- Job: screws a solvent bottle's closure down on the neck, turning freely round a PTFE plug that stands still.
- Datum: top face of the plug's flange, z = 0, up positive.
- Plug: 27.2 across above the flange; flange 34 across, reaching down to -5.5. A rounded bead 28.2 across has its square underside at +3.8. The ring goes on over the bead from above and must then stay captive, with 0.5 to 1 mm of axial play.
- Bottle: 38-430 neck, 37.2 to 37.5 over the thread, root 35.1, pitch 4.23. Closed, its rim lies at -5.5 and its shoulder at -29.5.
- Load: 2.5 N m by hand, which presses about 530 N on the flange.
- Splashes of methanol, acetonitrile, isopropanol and water; 5 to 40 °C.
- At most 16 g. 5,000 a year.

Solvent only splashes this ring, so PP will do, and at about 12 g it keeps to the mass limit. At 5,000 a year with an inside thread, I mould it on a core that unscrews.

That core sets the inside. The pocket for the 34 flange is 35 across, smaller than the thread's crests at 35.4, so the core can come out. The thread's bore is 37.8, which clears the largest neck by 0.15 a side.

A 3 mm web carries the 530 N. Its flat shoulder bears on about 280 mm² of flange, or 1.9 MPa. Its opening of 27.6 leaves 0.2 a side round the plug and catches the bead by 0.3 a side; 3.8 less 3 gives 0.8 of play. A small lead-in under the opening helps the bead through.

Outside, 45 across gives the hand a lever, and 11 flutes 1.3 deep give it grip. Behind them 2.1 of wall is left, or 1.6 at the lead-in on the lower edge. Wall and flutes have 0.5° of draft.

The part in build123d (millimetres):

```python
"""Screw ring; z = 0 is its lower edge, and the brief's datum, the top of the plug's flange, lies at z = 26."""

from math import radians, tan
from build123d import *

SLOPE = tan(radians(0.5))  # draft of the ring's wall and flutes
CORE_DRAFT, ROOT = 0.1, 0.4  # draft over the depth of a cored pocket, and the radius in its corners
RING_D, RING_H, RING_EDGE, OPENING_D = 45, 29, 1.2, 27.6
FLUTES = 11
FLUTE_D = 12
FLUTE_DEPTH = 1.3
CAP_D = 37.8
CAP_DEPTH = 22
LEAD_IN, RING_TOP = 0.7, 3
POCKET_D = 35  # for the plug's flange; inside the thread's crests of 35.4, so that the mould's core unscrews
ON_FLOOR = (Align.CENTER, Align.CENTER, Align.MIN)


def turn(*points, mode=Mode.ADD):
    """Revolves an outline of (radius, z) about the z axis."""
    with BuildSketch(Plane.XZ, mode=Mode.PRIVATE) as outline:
        Polygon(*points, align=None)
    return revolve(outline.sketch, Axis.Z, mode=mode)


def circle_at(part, r, z):
    """The round edge of that radius and height."""
    return part.edges().filter_by(GeomType.CIRCLE).sort_by(lambda e: abs(e.radius - r) + abs(e.arc_center.Z - z))[0]


r, thread, opening, shoulder = RING_D / 2, CAP_D / 2, OPENING_D / 2, RING_H - RING_TOP
with BuildPart() as ring:
    Cone(r, r - RING_H * SLOPE, RING_H, align=ON_FLOOR)
    fillet(ring.edges().sort_by(Axis.Z)[-1], RING_EDGE)
    with PolarLocations(r - FLUTE_DEPTH + FLUTE_D / 2, FLUTES):
        Cone(FLUTE_D / 2, FLUTE_D / 2 + RING_H * SLOPE, RING_H, align=ON_FLOOR, mode=Mode.SUBTRACT)
    turn((0, 0), (thread + LEAD_IN, 0), (thread, LEAD_IN), (thread, CAP_DEPTH),
         (POCKET_D / 2 + CORE_DRAFT, CAP_DEPTH), (POCKET_D / 2, shoulder),  # pocket for the plug's flange
         (opening + LEAD_IN / 2, shoulder), (opening, shoulder + LEAD_IN),  # lead-in for the plug's bead
         (opening, RING_H), (0, RING_H), mode=Mode.SUBTRACT)
    fillet(circle_at(ring, POCKET_D / 2, shoulder), ROOT)

result = ring.part
```
